This part closes the rear of a 60 mm servo motor, holds the rear bearing and carries the encoder. Datum: motor axis and the frame's rear face, z rearward, y toward the leads.

- Frame: 60 mm square with 37 mm flats, relieved corners, bore 52.
- Bearing 26 x 8, front face at z = -5.5, sliding; 112 N radial. Behind it: a 40 N spring, 1.4 high, and a 0.3 ring.
- Four M3 cap screws (heads 3 high) at (-14, 25.5) and quarter turns clamp it to the frame.
- Cover: four M3 at (15, 26) and quarter turns; stops land at z = 4, mouth at 4.75; it is located round a 52 mm seat.
- Encoder carrier: bore 18, rests at z = 6, M2.5 screws at radius 22, 35 and 215 degrees.
- Shaft tail 8 mm; a 17 mm hub turns from z = 8.5.
- A resin ring, bore 32, reaches z = -4.1 round the bearing's hub; at +y a resin block 20 wide, with the same bore, reaches z = -1.
- Bare earth contact, M3, radius 20.3, 305 degrees.
- 80 C, oil mist; 50,000 a year.

Bearing, frame and encoder must share one axis, and at 50,000 a year the pockets and bosses should come free. So it is die-cast in A380, with 0.5 mm of stock on the turned faces.

The frame spigot, 0.03 under 52, and the 26.01 bearing bore both face forward, so one chucking cuts them. The bore is 9.7 deep: bearing, spring and ring. On the rear, a boss 0.03 under 18 centres the encoder and ends at z = 8, 0.5 clear of the turning hub.

Pockets round the bearing's hub, broken by bosses for the carrier and earth screws, leave a 3 mm web. The clamping screws' heads sink 2.5 mm. They stand 0.5 proud, under the cover's mouth, with 1.5 mm of metal beneath them. A 22 mm gap in the spigot passes the resin block. The earth seat is milled 0.5 mm through the casting skin and kept free of paint.

The part in FreeCAD (millimetres):

```python
"""Rear bracket. z = 0 is the frame's rear face; only BRACKET_AT and REAR_BEARING_AT count from the motor's front mounting face."""

import math
import FreeCAD as App
import Part
from FreeCAD import Vector

FRAME = 60
FLAT = 37  # width of each side between the corner reliefs
RELIEF_R = 5.5
EDGE_R = 1.5
FLANGE_L = 11.5
FRAME_L = 46.5
BRACKET_L = 4
BRACKET_AT = FLANGE_L + FRAME_L
STOCK = 0.5  # on the faces of die castings that are turned
OUTER_DRAFT = 1
CORE_DRAFT = 3
LEAD_IN = 0.4
ROOT_R = 0.6  # at the floor of cored pockets
REAR_BEARING = (10, 26, 8, 15.1)
REAR_BEARING_AT = 52.5
WAVE_HIGH = 1.4
WAVE_SEAT = (25.8, 20, 0.3)  # DIN 988: keeps the wave washer off the aluminium
SPIGOT_L = 2
SPIGOT_PLAY = 0.03
TIE_BOLT_XY = (-14, 25.5)  # four, a quarter turn apart
M3_CLEAR = 3.4
TIE_SINK_D, TIE_SINK = 6, 2.5  # the heads lie in the bracket, below the cover's mouth
COVER_SCREW_XY = (15, 26)  # four, a quarter turn apart
CORE_D = 52
BRACKET_HUB_D = 31
BRACKET_ROOM_D = 48.4
BRACKET_WEB_AT = 3
BRACKET_SEAT_D, BRACKET_SEAT_AT = 52, 6  # locates the cover and carries the encoder
BRACKET_BOSS_D, BRACKET_BOSS_AT = 18, 8  # locates the encoder
BRACKET_HOLE_D = 11
BRACKET_GAP_W = 22  # in the spigot, for the resin block
EARTH_R, EARTH_ANGLE, EARTH_LUG_TURN = 20.3, 305, 198  # over half a turn round from the leads, which gives the earth wire its slack
EARTH_SEAT_W, EARTH_SEAT_L = 6, 5.5  # milled through the casting's skin, and left bare
CARRIER_SCREW_R, CARRIER_SCREW_ANGLES = 22, (35, 215)


def polar(radius, angle):
    return radius * math.cos(math.radians(angle)), radius * math.sin(math.radians(angle))


def slope(angle):
    return math.tan(math.radians(angle))


def quartered(x, y):
    """A point and its three copies, a quarter turn apart."""
    return [(x, y), (-y, x), (-x, -y), (y, -x)]


def revolved(*points):
    """The solid that a section of (radius, z) points makes about Z."""
    corners = [Vector(r, 0, z) for r, z in points]
    return Part.Face(Part.makePolygon(corners + corners[:1])).revolve(Vector(0, 0, 0), Vector(0, 0, 1), 360)


def drafted(near, far, end_r=0.0):
    """A prism from one outline to its inset copy, rounded at the far end."""
    prism = Part.makeLoft([near, far], True, True)
    if end_r:
        end = far.Vertexes[0].Z
        prism = prism.makeFillet(end_r, [e for e in prism.Edges if abs(e.CenterOfMass.z - end) < 1e-4])
    return prism


def body_outline(z=0, inset=0.0):
    """The section that flange, frame, bracket and cover share."""
    side, flat = FRAME / 2 - inset, FLAT / 2 - inset
    edge_r, relief_r = EDGE_R - inset, RELIEF_R + inset
    relief = flat + relief_r  # centre of the corner relief, in x and y
    diagonal = math.sqrt(0.5)
    quarter = [
        (side, edge_r - flat), (side, flat - edge_r),
        (side - edge_r + edge_r * diagonal, flat - edge_r + edge_r * diagonal), (side - edge_r, flat),
        (relief, flat), (relief - relief_r * diagonal, relief - relief_r * diagonal), (flat, relief),
        (flat, side - edge_r),
        (flat - edge_r + edge_r * diagonal, side - edge_r + edge_r * diagonal), (flat - edge_r, side),
    ]
    edges = []
    for turn in range(4):
        p = [Vector(*quartered(x, y)[turn], z) for x, y in quarter]
        edges += [
            Part.LineSegment(p[0], p[1]), Part.Arc(p[1], p[2], p[3]),
            Part.LineSegment(p[3], p[4]), Part.Arc(p[4], p[5], p[6]),
            Part.LineSegment(p[6], p[7]), Part.Arc(p[7], p[8], p[9]),
        ]
    return Part.Wire([e.toShape() for e in edges])


def pocket_outlines(z, hub_d, room_d, angles, width, inset=0.0):
    """The cored ring round a bearing's hub, broken by a boss of the given width at each angle."""
    hub, room, half, r = hub_d / 2 + inset, room_d / 2 - inset, width / 2 + inset, 1.2 - inset
    # centres of the corner radii, beside a boss that lies along X
    y = half + r
    outer_x, inner_x = math.sqrt((room - r) ** 2 - y ** 2), math.sqrt((hub + r) ** 2 - y ** 2)
    outer_a, inner_a = math.degrees(math.atan2(y, outer_x)), math.degrees(math.atan2(y, inner_x))
    outer_mid, inner_mid = polar(r, (outer_a - 90) / 2), polar(r, (inner_a - 270) / 2)
    flank = [
        polar(room, outer_a), (outer_x + outer_mid[0], y + outer_mid[1]), (outer_x, half),
        (inner_x, half), (inner_x + inner_mid[0], y + inner_mid[1]), polar(hub, inner_a),
    ]
    outlines = []
    for start, end in zip(angles, (*angles[1:], angles[0] + 360)):
        s = [App.Rotation(Vector(0, 0, 1), start).multVec(Vector(px, py, z)) for px, py in flank]
        e = [App.Rotation(Vector(0, 0, 1), end).multVec(Vector(px, -py, z)) for px, py in flank]
        middle = (start + end) / 2
        edges = [
            Part.Arc(s[0], s[1], s[2]), Part.LineSegment(s[2], s[3]), Part.Arc(s[3], s[4], s[5]),
            Part.Arc(s[5], Vector(*polar(hub, middle), z), e[5]),
            Part.Arc(e[5], e[4], e[3]), Part.LineSegment(e[3], e[2]), Part.Arc(e[2], e[1], e[0]),
            Part.Arc(e[0], Vector(*polar(room, middle), z), s[0]),
        ]
        outlines.append(Part.Wire([edge.toShape() for edge in edges]))
    return outlines


def hole(x, y, diameter):
    """A cylinder right through the bracket."""
    return Part.makeCylinder(diameter / 2, FRAME, Vector(x, y, -FRAME / 2))


TIE_BOLTS = quartered(*TIE_BOLT_XY)
COVER_SCREWS = quartered(*COVER_SCREW_XY)
CARRIER_SCREWS = [polar(CARRIER_SCREW_R, a) for a in CARRIER_SCREW_ANGLES]
EARTH_XY = polar(EARTH_R, EARTH_ANGLE)
SWEPT_R = FRAME * 0.75  # clears the corners of the body on the lathe
BRACKET_NOSE = REAR_BEARING_AT - BRACKET_AT
BRACKET_FLOOR = BRACKET_NOSE + REAR_BEARING[2] + WAVE_HIGH + WAVE_SEAT[2]
BRACKET_SPIGOT_R = (CORE_D - SPIGOT_PLAY) / 2
REAR_SEAT_R = REAR_BEARING[1] / 2 + 0.005  # H7: the outer ring slides
BRACKET_FRONT = [(BRACKET_SPIGOT_R - LEAD_IN, -SPIGOT_L), (BRACKET_SPIGOT_R, LEAD_IN - SPIGOT_L), (BRACKET_SPIGOT_R, 0), (SWEPT_R, 0)]
BRACKET_BORE = [(REAR_SEAT_R + LEAD_IN, BRACKET_NOSE), (REAR_SEAT_R, BRACKET_NOSE + LEAD_IN), (REAR_SEAT_R, BRACKET_FLOOR), (BRACKET_HOLE_D / 2, BRACKET_FLOOR), (BRACKET_HOLE_D / 2, BRACKET_BOSS_AT)]
BRACKET_BOSS_R = (BRACKET_BOSS_D - SPIGOT_PLAY) / 2
BRACKET_REAR = [
    (BRACKET_BOSS_R - LEAD_IN, BRACKET_BOSS_AT), (BRACKET_BOSS_R, BRACKET_BOSS_AT - LEAD_IN), (BRACKET_BOSS_R, BRACKET_SEAT_AT),
    (BRACKET_SEAT_D / 2 - LEAD_IN, BRACKET_SEAT_AT), (BRACKET_SEAT_D / 2, BRACKET_SEAT_AT - LEAD_IN), (BRACKET_SEAT_D / 2, BRACKET_L), (SWEPT_R, BRACKET_L),
]


def bracket_casting():
    back, seat, boss, spigot_end = BRACKET_L + STOCK, BRACKET_SEAT_AT + STOCK, BRACKET_BOSS_AT + STOCK, -SPIGOT_L - STOCK
    hub, room, bore, hole_r = BRACKET_HUB_D / 2, BRACKET_ROOM_D / 2, REAR_SEAT_R - 0.3, BRACKET_HOLE_D / 2 - STOCK
    nose, floor = BRACKET_NOSE - STOCK, BRACKET_FLOOR - STOCK

    casting = drafted(body_outline(back), body_outline(-STOCK, (back + STOCK) * slope(OUTER_DRAFT)))
    casting = casting.fuse(revolved((room, -STOCK), (room + 0.25, spigot_end), (BRACKET_SPIGOT_R + 0.4, spigot_end), (BRACKET_SPIGOT_R + 0.6, -STOCK)))

    wide = BRACKET_GAP_W / 2
    narrow = wide - SPIGOT_L * slope(CORE_DRAFT)
    gap = Part.makePolygon([
        Vector(-wide, 0, spigot_end), Vector(wide, 0, spigot_end),
        Vector(narrow, 0, -STOCK), Vector(-narrow, 0, -STOCK), Vector(-wide, 0, spigot_end),
    ])
    casting = casting.cut(Part.Face(gap).extrude(Vector(0, FRAME, 0)))

    casting = casting.fuse(revolved((0, nose), (hub - 0.3, nose), (hub, -STOCK), (0, -STOCK)))
    casting = casting.fuse(revolved((0, back), (BRACKET_SEAT_D / 2 + 0.6, back), (BRACKET_SEAT_D / 2 + 0.4, seat), (BRACKET_BOSS_R + 0.6, seat), (BRACKET_BOSS_R + 0.4, boss), (0, boss)))
    casting = casting.removeSplitter()

    ring = (BRACKET_HUB_D, BRACKET_ROOM_D, (*CARRIER_SCREW_ANGLES, EARTH_ANGLE), 7)
    mouths = pocket_outlines(-STOCK, *ring)
    floors = pocket_outlines(BRACKET_WEB_AT, *ring, (BRACKET_WEB_AT + STOCK) * slope(2 * CORE_DRAFT))
    for mouth, end in zip(mouths, floors):
        casting = casting.cut(drafted(mouth, end, ROOT_R))
    return casting.cut(revolved((0, nose), (bore, nose), (bore - (floor - nose) * slope(CORE_DRAFT), floor), (hole_r + 0.1, floor), (hole_r - 0.1, back), (hole_r + 0.25, boss), (0, boss)))


step = BRACKET_HUB_D / 2 + 1
bracket = bracket_casting()
bracket = bracket.common(revolved((step, -SPIGOT_L), (step, BRACKET_NOSE), *BRACKET_BORE, *BRACKET_REAR, *reversed(BRACKET_FRONT)))

cuts = []
for x, y in TIE_BOLTS:
    cuts.append(hole(x, y, M3_CLEAR))
    cuts.append(Part.makeCylinder(TIE_SINK_D / 2, TIE_SINK, Vector(x, y, BRACKET_L - TIE_SINK)))
for cutter in cuts:
    bracket = bracket.cut(cutter)

# the earth lug's seat
earth_seat = Part.makeBox(EARTH_SEAT_L, EARTH_SEAT_W, 2 * STOCK, Vector(0, -EARTH_SEAT_W / 2, -2 * STOCK))
for x in (0, EARTH_SEAT_L):
    earth_seat = earth_seat.fuse(Part.makeCylinder(EARTH_SEAT_W / 2, 2 * STOCK, Vector(x, 0, -2 * STOCK)))
earth_seat = earth_seat.removeSplitter()
earth_seat.Placement = App.Placement(Vector(*EARTH_XY, 0), App.Rotation(Vector(0, 0, 1), EARTH_LUG_TURN))
bracket = bracket.cut(earth_seat)

for x, y in CARRIER_SCREWS:
    bracket = bracket.cut(hole(x, y, 2.5))  # M2.5
for x, y in (*COVER_SCREWS, EARTH_XY):
    bracket = bracket.cut(hole(x, y, 3))  # M3

result = bracket.removeSplitter()
Part.show(result)
```
